Inside a steriliser, one upright part carries the electrics and screens them from the tank, pump and valves on its right. Its left face is x = 0. y runs to the rear from the cabinet's middle, z up from the steel tray.

Units on the left, as centre (y, z) and hole pattern:
- board (-130, 391), 100 × 70
- supply (-30, 211), 105 × 77
- relay (145, 321), two holes 140 apart, upright
- contactor (80, 96), two holes 72 apart, upright

Together they weigh about 1.5 kg. M5 earth studs go at (230, 181), (230, 221), (215, 416) and (40, 81). Cables cross at (140, 71) and (-170, 71) in grommets for 25 mm holes, and harnesses are tied along the way.

Limits: tank at x = 34, cabinet front at y = -278, a printer above z = 543. The tray's rear wall is at y = 273.8 and 146 mm high. The units are put on from the left before the part goes in, and wired from the left afterwards. The supply has M3 threads in its back, so its screws come from the right. The air is warm, with leaks possible on the right. 600 a year.

The part is both a carrier and a splash screen, so it is one sheet, 529 mm long and 521 mm high, with every unit on the dry face. I cut and fold it from 2 mm galvanised steel. The zinc resists damp and conducts, so the earth studs make contact without any paint to scrape off.

It can be fixed only at the tray and the tray's low rear wall, so most of its height stands free. Folds stiffen it: a 15 mm lip along the top, a 30 mm foot and a 30 mm rear flange, 477 mm tall. All turn to the right, which leaves the wiring side open. The foot ends 4 mm from the tank. The rear flange starts 22 mm above the tray, so the two folds don't meet in the corner.

Three screws hold the foot and two hold the flange to the rear wall. Relay and contactor screws cut their own thread in 3.4 mm holes. Ten pairs of 5 mm holes take cable ties.

The part in FreeCAD (millimetres):

```python
"""Electrics plate. Carries the electrics, on the side away from tank, pump and valves.

x runs from the cabinet's middle and z from the ground: the plate's left face is at x = -235, the tray at z = 79.
"""

import FreeCAD as App
import Part
from FreeCAD import Vector
from math import sqrt

DEPTH = 560
FLOOR = 75
SKIN = 1.2
BASE_T = 4
BEND_R = 2
REAR = DEPTH / 2
BASE_TOP = FLOOR + BASE_T
BASE_REAR = REAR - SKIN - 1
PILOT = 3.4
CLEAR = 4.8
PLATE_X, PLATE_T, PLATE_TOP, PLATE_FRONT, PLATE_FLANGE = -235, 2, 600, -255, 30
PLATE_FEET, PLATE_TIES = (-210, -90, 80), (120, 205)
BOARD = (-130, 470)
BOARD_HOLES = (100, 70)
SUPPLY = (-30, 290)
SUPPLY_HOLES = (105, 77)
RELAY = (145, 400)
RELAY_HOLES = 140
CONTACTOR = (80, 175)
CONTACTOR_HOLES = 72
EARTHS = [(230, 260), (230, 300), (215, 495), (40, 160)]  # cord, vessel, deck and rear panel, base and service panel
GROMMETS = {"mains": (140, 150), "low": (-170, 150)}
UPRIGHT_TIES = {"heat": (140, 240), "bond": (215, 565), "low 1": (-170, 230), "low 2": (-170, 370), "vessel": (-100, 570), "console": (-160, 570)}
LEVEL_TIES = {"feed 1": (-15, 462), "feed 2": (50, 462), "far 1": (10, 575), "far 2": (150, 575)}


def corners(size):
    return [(x * size[0] / 2, y * size[1] / 2) for x in (-1, 1) for y in (-1, 1)]


def shape(points):
    """Face within straight lines through (point, radius), its square corners rounded where the radius is not 0."""
    edges, bends = [], []
    for i, (p, radius) in enumerate(points):
        if not radius:
            bends.append([p])
            continue
        a, b = [(points[k % len(points)][0] - p).normalize() for k in (i - 1, i + 1)]
        bends.append([p + a * radius, p + (a + b) * (radius * (1 - sqrt(0.5))), p + b * radius])
    for a, b in zip(bends, bends[1:] + bends[:1]):
        if len(a) == 3:
            edges.append(Part.Arc(*a).toShape())
        edges.append(Part.makeLine(a[-1], b[0]))
    return Part.Face(Part.Wire(edges))


def drill(d, depth, places, way=(0, 0, -1)):
    """Holes from each place along the way."""
    return [Part.makeCylinder(d / 2, depth, Vector(*at), Vector(*way)) for at in places]


BOARD_POSTS = [(BOARD[0] + y, BOARD[1] + z) for y, z in corners(BOARD_HOLES)]
SUPPLY_SCREWS = [(SUPPLY[0] + y, SUPPLY[1] + z) for y, z in corners(SUPPLY_HOLES)]
RELAY_SCREWS = [(y, z + s * pitch / 2) for (y, z), pitch in ((RELAY, RELAY_HOLES), (CONTACTOR, CONTACTOR_HOLES)) for s in (-1, 1)]

r, back = BEND_R + PLATE_T, BASE_REAR - BASE_T
inside = PLATE_X + PLATE_T

section = [
    (PLATE_X + 15, PLATE_TOP, 0),
    (PLATE_X, PLATE_TOP, r),
    (PLATE_X, BASE_TOP, r),
    (PLATE_X + PLATE_FLANGE, BASE_TOP, 0),
    (PLATE_X + PLATE_FLANGE, BASE_TOP + PLATE_T, 0),
    (inside, BASE_TOP + PLATE_T, BEND_R),
    (inside, PLATE_TOP - PLATE_T, BEND_R),
    (PLATE_X + 15, PLATE_TOP - PLATE_T, 0),
]
plate = shape([(Vector(x, PLATE_FRONT, z), radius) for x, z, radius in section]).extrude(Vector(0, back - 12 - PLATE_FRONT, 0))

plan = [
    (PLATE_X + PLATE_FLANGE, back, 0),
    (PLATE_X, back, r),
    (PLATE_X, back - 20, 0),
    (inside, back - 20, 0),
    (inside, back - PLATE_T, BEND_R),
    (PLATE_X + PLATE_FLANGE, back - PLATE_T, 0),
]
flange = shape([(Vector(x, y, BASE_TOP + 22), radius) for x, y, radius in plan]).extrude(Vector(0, 0, PLATE_TOP - BASE_TOP - 44))
plate = plate.fuse(flange).removeSplitter()

holes = drill(CLEAR, PLATE_T, [(PLATE_X + 18, y, BASE_TOP + PLATE_T) for y in PLATE_FEET])
holes += drill(PILOT, PLATE_T, [(PLATE_X + 18, back, z) for z in PLATE_TIES], (0, -1, 0))
ties = [(y + s, z) for y, z in UPRIGHT_TIES.values() for s in (-5, 5)] + [(y, z + s) for y, z in LEVEL_TIES.values() for s in (-5, 5)]
for d, places in ((25, GROMMETS.values()), (5, ties), (5, EARTHS), (4.2, BOARD_POSTS), (3.5, SUPPLY_SCREWS), (PILOT, RELAY_SCREWS)):
    holes += drill(d, PLATE_T, [(PLATE_X, y, z) for y, z in places], (1, 0, 0))

result = plate.cut(holes).removeSplitter()
Part.show(result)
```
